- Post that carries a clock pendulum's suspension spring in front of a clear plastic upright.
- Datum: centre of the post's pocket, on the upright's front face.
- The pocket is 3 mm deep and 8.2 mm round, with flats 6.2 mm apart at left and right. A 3.4 mm hole runs on through the upright, for a screw from behind.
- The pendulum's plane is 15.6 mm in front of the datum. There the spring's brass end hangs at the post's height: 1.4 mm thick from left to right, 4.5 mm deep, with a 2.04 mm cross hole. It reaches 2.5 mm above the hole and 4 mm below.
- The spring must hang free fore and aft, but have almost no play sideways.
- To change it, the spring is moved 5 mm back toward the upright, off the pendulum's hook.
- Load 1.1 N, swinging 5,400 times an hour. 10,000 a year.

With 1.1 N on a short arm, strength is no issue; the post must hold the spring square. I turn it from 8 mm brass C360, 23.6 mm long, and lacquer it. Two flats, 6 mm apart, key it in the pocket so that it can't turn as its M3 screw is tightened. The thread is 6.5 mm deep and stops 4 mm short of the slot.

A vertical slot, 1.5 mm wide, leaves the spring's end 0.1 mm of play in all. It is 11.3 mm long and runs back far enough for the 5 mm unhooking move. A bridge of nearly 2 mm closes its front end and ties the cheeks together.

The spring hangs on one M2 countersunk screw across the slot, with clearance in the near cheek and thread in the far one. It swings fore and aft on the screw and comes out with a screwdriver.

CAD program (FreeCAD, mm):

```python
"""Hanger. Its z runs forward from the pocket's floor, 3 mm behind the datum, and y is up. The slot is long enough to unhook the spring in it."""

import FreeCAD as App
import Part
from FreeCAD import Vector

M2 = 2
M3 = 3
CLEAR = {M2: 2.2, M3: 3.2}
SINK = 4.4
SLIT = 1.5
HANGER_D = 8
HANGER_Y = -5
HANGER_TAP = 6.5
HANGER_SLOT = (-2.4, 7.4)
HANGER_FLATS, HANGER_IN = 6, 3  # its end is keyed into the upright
COIL_D = 28
COIL_FLAT = COIL_D / 2 - 0.4
BRACKET_T = 2
UPRIGHT_Y = COIL_FLAT + BRACKET_T  # from the pendulum's plane back to the upright's front face


def both(x, y):
    return [(-x, y), (x, y)]


HANGER_END = UPRIGHT_Y + HANGER_IN

hanger = Part.makeCylinder(HANGER_D / 2, HANGER_END - HANGER_Y)
rims = [e for e in hanger.Edges if isinstance(e.Curve, Part.Circle)]
hanger = hanger.makeChamfer(0.4, rims)
hanger = hanger.cut(Part.makeCylinder(M3 / 2, HANGER_TAP))

for x, y in both(HANGER_FLATS / 2 + 1, 0):
    flat = Part.makeBox(2, HANGER_D, HANGER_IN + 0.2, Vector(x - 1, y - HANGER_D / 2, 0))
    hanger = hanger.cut(flat)

r = SLIT / 2
low = HANGER_END - HANGER_SLOT[1]
high = HANGER_END - HANGER_SLOT[0]
a, b = Vector(-r, -HANGER_D, low), Vector(r, -HANGER_D, low)
c, d = Vector(r, -HANGER_D, high), Vector(-r, -HANGER_D, high)
outline = Part.Wire([
    Part.Arc(a, Vector(0, -HANGER_D, low - r), b).toShape(),
    Part.LineSegment(b, c).toShape(),
    Part.Arc(c, Vector(0, -HANGER_D, high + r), d).toShape(),
    Part.LineSegment(d, a).toShape(),
])
slot = Part.Face(outline).extrude(Vector(0, 2 * HANGER_D, 0))
hanger = hanger.cut(slot)

# the screw's holes start outside the hanger, and the sink is SINK wide at its side
side = Vector(-HANGER_D, 0, HANGER_END)
along = Vector(1, 0, 0)
sink_r = SINK / 2 + HANGER_D / 2
hanger = hanger.cut(Part.makeCylinder(M2 / 2, 2 * HANGER_D, side, along))
hanger = hanger.cut(Part.makeCylinder(CLEAR[M2] / 2, HANGER_D, side, along))
hanger = hanger.cut(Part.makeCone(sink_r, 0, sink_r, side, along))

result = hanger
Part.show(result)
```
